- Function: carry one side edge of a cabinet's sheet-metal worktop; one rail left, one right.
- Lengths are from the cabinet's front face.
- Supports: three posts, 20 x 40 in plan, centred at 50, 270 and 918.5.
- Front cover: its upper front edge is rounded to radius 20, and its top lies on the rail.
- Worktop: 1.5 mm sheet on the rail, with a flange down its outer side. M4 screws enter at 310, 530, 745, 805 and 905, 12 below the worktop's surface. On the right, two sheets meet at 776.
- Cross members butt against the inner face: one 40 high at the rear end, one 20 high at 776.
- Room: a plate that sways by 3 begins 26.5 inside the flange.
- Load: 500 N from a person leaning midway between posts.
- Output: 120 rails a year.

The long gap is between the second and third posts, 608 clear. A tube on edge suits it: S235, 20 wide, 40 high, 2 thick. Leaning gives 500 N x 0.608 m / 4 = 76 N m, or 34 MPa over 2.2 cm³, and a sag of 0.25 mm. Laid flat, the same tube would sag three times as much. The width of 20 also stays inside the 23.5 left beside the swaying plate, and the height of 40 gives the rear cross member its full weld.

The rail is sawn to 908.5. It starts 30 behind the front face, flush with the first post and clear of the cover's rounded edge, which ends at 20.

Five M4 threads take the worktop's flange. Those at 745 and 805 lie on either side of the seam, so each sheet is held near its end. They are tapped through both side walls, which makes left and right rails the same piece.

CAD program (CadQuery, mm):

```python
"""Top rail."""

import cadquery as cq

SHEET = 1.5
DEPTH = 940
LIGHT_TUBE, LIGHT_WALL = (20, 40), 2  # the frame under the covers
UPPER_YS = (50, 270, DEPTH - SHEET - LIGHT_TUBE[1] / 2)
DECK_SCREW_DROP = 12
DECK_SCREW_YS = (310, 530, 745, 805, 905)


def box_tube(size, wall, low, high):
    """Rectangular tube with rounded corners, running along Y from low to high."""
    plane = cq.Workplane("XZ", origin=(0, low, 0))
    outer = plane.rect(*size).extrude(low - high).edges("|Y").fillet(wall + 1)
    inner = (
        plane.rect(size[0] - 2 * wall, size[1] - 2 * wall)
        .extrude(low - high)
        .edges("|Y")
        .fillet(1)
    )
    return outer.cut(inner)


rail = box_tube(LIGHT_TUBE, LIGHT_WALL, UPPER_YS[0] - LIGHT_TUBE[1] / 2, DEPTH - SHEET)

screw_z = LIGHT_TUBE[1] / 2 + SHEET - DECK_SCREW_DROP
screw_holes = (
    cq.Workplane("YZ")
    .pushPoints([(y, screw_z) for y in DECK_SCREW_YS])
    .circle(4 / 2)
    .extrude(LIGHT_TUBE[0], both=True)
)

result = rail.cut(screw_holes)
```
